- Shin side of a hydraulic ankle: cylinder, valve block and fork.
- Datum: ankle axis; x to the toe, z up the shin.
- Fork: takes a foot lug, 21 mm over its bushes. Ankle pin: 10 mm on one side, 9.8 on the other, 11 mm head. The foot's keel lies 13.6 mm under the axis.
- Two links, 27.8 mm over their pins, swing between piston and foot: x = 15 to 32, up to z = 14.
- Cylinder at x = 23.5, loaded from below: closure, which is also the pyramid that joins the leg, with 28 mm body and 22 mm neck, shoulder at z = 55; 30 mm piston, z = 34 to 46; cap M36 x 1.5 with 34 mm spigot, rim at z = 28.4.
- Top: 25 mm radius dome, ending at z = 65.1, with a 25.8 mm ring nut in it. The leg's receiver seats on the dome.
- Two valve spools, 9.3 mm apart, leaning 15° back from x = −2.5, z = 56.5; steps 7.6, 7 and 6 mm, 27 mm long. Oil: lower chamber at their feet, upper chamber 12.6 mm deep. A 4 mm pin keeps them in.
- M5 fill screw from behind. It presses a 4 mm ball onto a step, over a check valve 3.6 mm in diameter and 8.5 mm long.
- 170 bar; 9.3 kN on the closure, 7.8 kN on the pin. Both forces come from the leg's load, which enters at pyramid and dome: a wearer of 150 kg, and 225 N·m about the ankle.
- IP67. 1,500 a year, no casting tools.

Pressure, pin load and a sculpted outside meet here, so I mill it from a 7075-T6 billet and hard anodise it. Under oil the barrel is thinnest round the cap's 34 mm bore, 3.3 mm, which gives 17 × 17 / 3.3 = 88 MPa of hoop stress.

Parts enter from below, so the bores step inward going up: M36, 34, 31, 30, 28 and 22 mm. Lead-ins of 30° take the seals over the steps. The ceiling that holds the closure has a 1 mm root radius, since it is loaded at every step.

The fork is 21.2 mm wide with cheeks about 11.7 mm thick. The pin's holes are 10 and 9.8 mm, so it passes one cheek freely and presses into both together.

The spool bores also step down, to 7 and 6 mm, with 2.3 mm between the 7 mm bores. One gallery, drilled from behind on the middle plane, opens into both, and a slot cut from inside the cylinder opens both feet. That saves cross drillings and plugs; only the gallery needs one.

The part in CadQuery (millimetres):

```python
"""Housing."""

from math import acos, atan2, cos, degrees, hypot, radians, sin, sqrt, tan

import cadquery as cq

CYL_X = 23.5  # cylinder and pyramid, ahead of the pivot
HOUSING_ROWS = [
    (-14, 20.5, 22.3, 0), (-7, 20.5, 22.3, 0), (0, 20.5, 22.3, 0), (7, 20.5, 22.3, 0),
    (14, 20.5, 22.2, 0), (21, 20.5, 21.5, 0), (28, 20.3, 20, 0), (35, 19.6, 17.9, 0.3),
    (42, 18.9, 15.8, 0.8), (49, 18.6, 14.1, 1.3), (56, 18.6, 13.2, 1.6), (63, 18.6, 13, 1.6),
    (70, 18.6, 13, 1.6),
]
HOUSING_REAR = -15
CHEEK_R, CHEEK_EDGE, CHEEK_INNER_EDGE = 12.5, 4, 2.5
SPINE_R, SPINE_ANGLE = 60, 26.8  # hollow of the back, and where it leaves the cheek
THROAT_R, THROAT_ANGLE = 19, 61.5  # arch over the links
SKIRT_Z, SKIRT_FADE = 16, 1.7
TOP_Z = 65.1
DOME_R, DOME_TOP_R, DOME_FOOT_R = 25, 13.6, 18.9
BROW_R, BROW_ANGLE, COVE_R = 1.5, 72, 3.2
SHOULDER_ANGLE, SHOULDER_EDGE = 15, 1.2
FORK_GAP, FORK_R = 21.2, 3
THROAT_BORE = 36.8  # room for the links and the lower cap
BORE = 30
CAP_THREAD = 36
CAP_PITCH = 1.5
CAP_CORE = 34.7
CAP_BORE, RELIEF_BORE, GLAND_BORE, NECK_BORE, RING_RECESS_D = 34, 31, 28, 22, 26
CAP_BORE_Z, CAP_SEAT_Z, BORE_Z, GLAND_BORE_Z, CEILING_Z, RING_Z = 24, 28.4, 32, 50.2, 55, 61.5
CEILING_R = 1  # the root of the ceiling, on which the pyramid pulls at every step
LEAD_IN = 0.4
CAP_LEAD = 0.3
SEAL_LEAD = 0.45
SEAL_ANGLE = 30
LOWER_CAP_Z = 16.3
LOWER_THREAD_L = 5.3
VALVE_AT, VALVE_PITCH = (-2.5, 56.5), 9.3
DIAL_RECESS_D = 8.2
INDEX_W, INDEX_DEPTH = 1, 0.2
DIAL_RECESS_DEPTH, VALVE_BORE, VALVE_STEP, NOSE_BORE, VALVE_DEPTH = 7.3, 7, 15.1, 6, 28.2
STOP_HOLE = 4
STOP_DEPTH = 4.6
STOP_REACH = 6.5
REAMED_SHORT = 0.5
METER_DEPTH = 12.6
CHECK_BORE = 3.6
CHECK_L = 8.5
GALLERY_D = 2.8
GALLERY_END = 2
PORT_D = 2
PORT_END = 10
PLUG_D = 3.2
PLUG_BACK = 3
SLOT_PORT_D, SLOT_PORT_X, SLOT_PORT_Z, SLOT_PORT_W = 25, 13.8, 29.9, 1.6  # the lower port
FILL_X = -4.7
FILL_Y = 12.8
FILL_D = 5
FILL_PITCH = 0.8
FILL_BALL_D, FILL_STEP, FILL_SEAT_DEPTH = 4, 7.1, 8.3
PIVOT_BUSH = (10, 12, 9, 18)
PIN_HEAD_D = 11
PIN_SEAT_Y = 21.8
PIN_FAR_HOLE = 9.8  # a step that lets the pin through the bushes


def polar(radius, angle, centre=(0, 0)):
    return centre[0] + radius * cos(radians(angle)), centre[1] + radius * sin(radians(angle))


ROOF_Z = SKIRT_Z + 0.1
FILL_BALL_DEPTH = FILL_STEP - sqrt(FILL_BALL_D**2 - CHECK_BORE**2) / 2
FILL_TAP_L = round(FILL_BALL_DEPTH - FILL_BALL_D / 2 + 1.5 * FILL_PITCH, 1)
CAP_THREAD_Z = LOWER_CAP_Z + LOWER_THREAD_L + 1.5 * CAP_PITCH  # the tap's lead lies past the cap's thread, so that the cap's rim seats
NECK_LEAD = (GLAND_BORE - NECK_BORE) / 2 + SEAL_LEAD - (CEILING_Z - GLAND_BORE_Z) * tan(radians(SEAL_ANGLE))  # one cone leads into both
VALVE = cq.Location((VALVE_AT[0], 0, VALVE_AT[1]), (0, 1, 0), -SHOULDER_ANGLE)  # in the housing
FILL_PORT = cq.Location((FILL_X, FILL_Y, SLOT_PORT_Z + SLOT_PORT_W / 2), (0, 1, 0), -90)  # in the housing, with z pointing out


def land(d, z0, z1, first=0.0, last=0.0, angle=45):
    """A length of one diameter in a half section, with a chamfer at either end (negative in a bore)."""
    r, run = d / 2, 1 / tan(radians(angle))
    start = [(r - first, z0), (r, z0 + abs(first) * run)] if first else [(r, z0)]
    return start + ([(r, z1 - abs(last) * run), (r - last, z1)] if last else [(r, z1)])


def drill_point(d, angle=118):
    return d / 2 / tan(radians(angle / 2))


def blind_hole(steps, angle=118):
    """The half section of a hole from z = 0 down: (diameter, depth) of each step, then the drill's point."""
    points, top = [(0, 0)], 0
    for d, depth in steps:
        points += [(d / 2, -top), (d / 2, -depth)]
        top = depth
    return points + [(0, -top - round(drill_point(d, angle), 6))]


def cutter(points, place=cq.Location()):
    """A round tool from its half section (radius, height), put in its place."""
    tool = cq.Workplane("XZ").polyline(points).close().revolve(360, (0, 0, 0), (0, 1, 0))
    return cq.Workplane(obj=tool.val().moved(place))


def housing_section(z, radius, half, tuck):
    """The round barrel in front, running out in two flanks to the rear."""
    leave = degrees(atan2(half, -CYL_X) - acos(radius / hypot(half, CYL_X)))
    side = [polar(radius, leave * k / 6, (CYL_X, 0)) for k in range(1, 7)]
    x0, y0 = side[-1]
    for k in range(1, 8):
        x = x0 + (HOUSING_REAR - x0) * k / 7
        side.append((x, half + (y0 - half) * x / x0 - tuck * (min(x - 2, 0) / 10) ** 2))
    outline = [(x, -y) for x, y in reversed(side)] + [(CYL_X + radius, 0)] + side
    points = [cq.Vector(x, y, z) for x, y in outline]
    return cq.Wire.assembleEdges([
        cq.Edge.makeSpline(points, parameters=[float(k) for k in range(len(points))]),
        cq.Edge.makeLine(points[-1], points[0]),
    ])


def throat(skirt_z, radius=THROAT_R, clear=0.0):
    """Where the cheek's front edge starts, where it bends, and where it runs into the skirt."""
    start = polar(CHEEK_R + clear, THROAT_ANGLE - 90)
    z = skirt_z - radius * (1 - cos(radians(THROAT_ANGLE)))
    bend = (start[0] + (z - start[1]) / tan(radians(THROAT_ANGLE)), z)
    return start, bend, (bend[0] + radius * sin(radians(THROAT_ANGLE)), skirt_z)


def crown():
    """Dome, brow, cove and shoulder about the cylinder's axis: the points between them."""
    centre = (0, TOP_Z - sqrt(DOME_R**2 - DOME_TOP_R**2))
    foot_angle = degrees(acos(DOME_FOOT_R / DOME_R))
    brow = polar(BROW_R, 90 - BROW_ANGLE, polar(DOME_R - BROW_R, foot_angle, centre))
    cove = polar(COVE_R, 270 - SHOULDER_ANGLE, polar(COVE_R, 90 - BROW_ANGLE, brow))
    return (DOME_TOP_R, TOP_Z), polar(DOME_R, foot_angle, centre), brow, cove, polar(30, -SHOULDER_ANGLE, cove)


def housing_body():
    """The outside of the housing, before fork and bores."""
    sections = [housing_section(*row) for row in HOUSING_ROWS]
    back = polar(CHEEK_R, 180 - SPINE_ANGLE)
    nape = polar(SPINE_R, 31, polar(SPINE_R + CHEEK_R, 180 - SPINE_ANGLE))
    front, high = CYL_X + 30, TOP_Z + 2
    rim, foot, brow, cove, shoulder = crown()
    body = cq.Workplane(obj=cq.Solid.makeLoft(sections))
    # Side view: back, cheek, throat and skirt
    start, bend, end = throat(SKIRT_Z - SKIRT_FADE)
    side_view = (
        cq.Workplane("XZ", origin=(0, 30, 0))
        .moveTo(*nape)
        .radiusArc(back, SPINE_R)
        .threePointArc((0, -CHEEK_R), start)
        .lineTo(*bend)
        .radiusArc(end, THROAT_R)
        .lineTo(front, end[1])
        .lineTo(front, high)
        .lineTo(nape[0], high)
        .close()
        .extrude(60)
    )
    body = body.intersect(side_view)
    flank = body.faces().sort(lambda f: f.Area())[-1]
    body = flank.edges().filter(lambda e: e.Center().z < nape[1] - 2).fillet(CHEEK_EDGE)
    # The rounded edge fades toward the front of the skirt
    start, bend, end = throat(SKIRT_Z, clear=0.1)
    skirt = (
        cq.Workplane("XZ", origin=(0, 30, 0))
        .moveTo(*bend)
        .radiusArc(end, THROAT_R)
        .lineTo(front, SKIRT_Z)
        .lineTo(front, bend[1])
        .close()
        .extrude(60)
    )
    body = body.cut(skirt)
    # Dome and shoulder; the receiver of the pylon seats on the dome
    cap = (
        cq.Workplane("XZ", origin=(CYL_X, 0, 0))
        .moveTo(0, TOP_Z)
        .lineTo(*rim)
        .radiusArc(foot, DOME_R)
        .radiusArc(brow, BROW_R)
        .radiusArc(cove, -COVE_R)
        .lineTo(*shoulder)
        .lineTo(shoulder[0], high)
        .lineTo(0, high)
        .close()
        .revolve(360, (0, 0, 0), (0, 1, 0))
    )
    body = body.cut(cap)
    # The outline of the crown lies wholly above the shoulder's low end
    return (
        body.edges()
        .filter(lambda e: e.geomType() == "BSPLINE" and e.BoundingBox().zmin > shoulder[1])
        .fillet(SHOULDER_EDGE)
    )


def housing_fork():
    """The housing with its fork, before the bores."""
    throat_bore = cq.Workplane("XY", origin=(CYL_X, 0, SKIRT_Z + 0.3)).circle(THROAT_BORE / 2).extrude(-40)
    gap = (
        cq.Workplane("XY", origin=(CYL_X - 25, 0, ROOF_Z - 25))
        .box(50, FORK_GAP, 50)
        .edges("|X")
        .fillet(FORK_R)
    )
    fork = housing_body().cut(throat_bore).cut(gap)

    def at_mouth(e):
        c = e.Center()
        return (
            e.geomType() == "CIRCLE" and e.Length() < 30
            and c.x < 0 and 1 < abs(c.y) < FORK_GAP / 2 + 0.01 and c.z < ROOF_Z + 0.01
        )

    return fork.edges().filter(at_mouth).fillet(CHEEK_INNER_EDGE)


CYLINDER_BORE = (
    land(CAP_THREAD, SKIRT_Z, CAP_THREAD_Z) + land(CAP_CORE, CAP_THREAD_Z, CAP_BORE_Z)
    + land(CAP_BORE, CAP_BORE_Z, CAP_SEAT_Z, -CAP_LEAD, angle=SEAL_ANGLE) + land(RELIEF_BORE, CAP_SEAT_Z, BORE_Z)
    + land(BORE, BORE_Z, GLAND_BORE_Z, -SEAL_LEAD, angle=SEAL_ANGLE) + land(GLAND_BORE, GLAND_BORE_Z, CEILING_Z, -SEAL_LEAD, angle=SEAL_ANGLE)
    + land(NECK_BORE, CEILING_Z, RING_Z, -NECK_LEAD, angle=SEAL_ANGLE) + land(RING_RECESS_D, RING_Z, TOP_Z)
)
FILL_STEPS = [(FILL_D, FILL_TAP_L), (FILL_D - FILL_PITCH, FILL_STEP), (CHECK_BORE, FILL_SEAT_DEPTH + CHECK_L)]
VALVE_INSIDE = (
    land(NOSE_BORE, -VALVE_DEPTH, -VALVE_STEP, 0, -LEAD_IN, SEAL_ANGLE) + land(VALVE_BORE, -VALVE_STEP, -DIAL_RECESS_DEPTH, 0, -LEAD_IN, SEAL_ANGLE)
    + land(DIAL_RECESS_D, -DIAL_RECESS_DEPTH, 2)
)
GALLERY_START = 10  # behind the spools, clear of the back

rear = VALVE * cq.Location((-GALLERY_START, 0, 0), (0, 1, 0), -90)
cylinder_bore = (
    cutter([(0, SKIRT_Z), *CYLINDER_BORE, (0, TOP_Z)], cq.Location((CYL_X, 0, 0)))
    .edges("%CIRCLE")
    .filter(lambda e: abs(e.Center().z - CEILING_Z) < 0.01 and abs(e.radius() - GLAND_BORE / 2) < 0.01)
    .fillet(CEILING_R)
)
housing = housing_fork().cut(cylinder_bore)

# Main pin, with the seat of its head; the far cheek's hole is the smaller
housing = housing.cut(cq.Workplane("XZ").circle(PIN_FAR_HOLE / 2).extrude(30))
pin_section = [(0, 0), *land(PIVOT_BUSH[0], 0, PIN_SEAT_Y, 0, -0.3), *land(PIN_HEAD_D + 0.2, PIN_SEAT_Y, 30), (0, 30)]
housing = housing.cut(cutter(pin_section, cq.Location((0, 0, 0), (1, 0, 0), -90)))

# Spool bores, and the index mark between the dials
for side in (-1, 1):
    spool = VALVE * cq.Location((0, side * VALVE_PITCH / 2, 0))
    housing = housing.cut(cutter([(0, -VALVE_DEPTH), *VALVE_INSIDE, (0, 2)], spool))
index = cq.Workplane("XY").box(INDEX_W, VALVE_PITCH, 1, centered=(True, True, False))
housing = housing.cut(cq.Workplane(obj=index.val().moved(VALVE * cq.Location((0, 0, -INDEX_DEPTH)))))

# Stop pin and upper gallery, square to the spools
stop = blind_hole([(STOP_HOLE, GALLERY_START + STOP_REACH)], 180)
housing = housing.cut(cutter(stop, rear * cq.Location((-STOP_DEPTH, 0, 0))))
steps = [(PLUG_D, REAMED_SHORT - PLUG_BACK), (GALLERY_D, GALLERY_END), (PORT_D, PORT_END)]
gallery = blind_hole([(d, GALLERY_START + depth) for d, depth in steps], 140)
housing = housing.cut(cutter(gallery, rear * cq.Location((-METER_DEPTH, 0, 0))))

# A slot from the cylinder's relief opens the feet of both spool bores and the fill valve
slot = cq.Workplane("XY", origin=(SLOT_PORT_X, 0, SLOT_PORT_Z)).circle(SLOT_PORT_D / 2).extrude(SLOT_PORT_W)
housing = housing.cut(slot)
fill = blind_hole([(d, 1 + depth) for d, depth in FILL_STEPS], 180)
housing = housing.cut(cutter(fill, FILL_PORT * cq.Location((0, 0, 1))))

result = housing
```
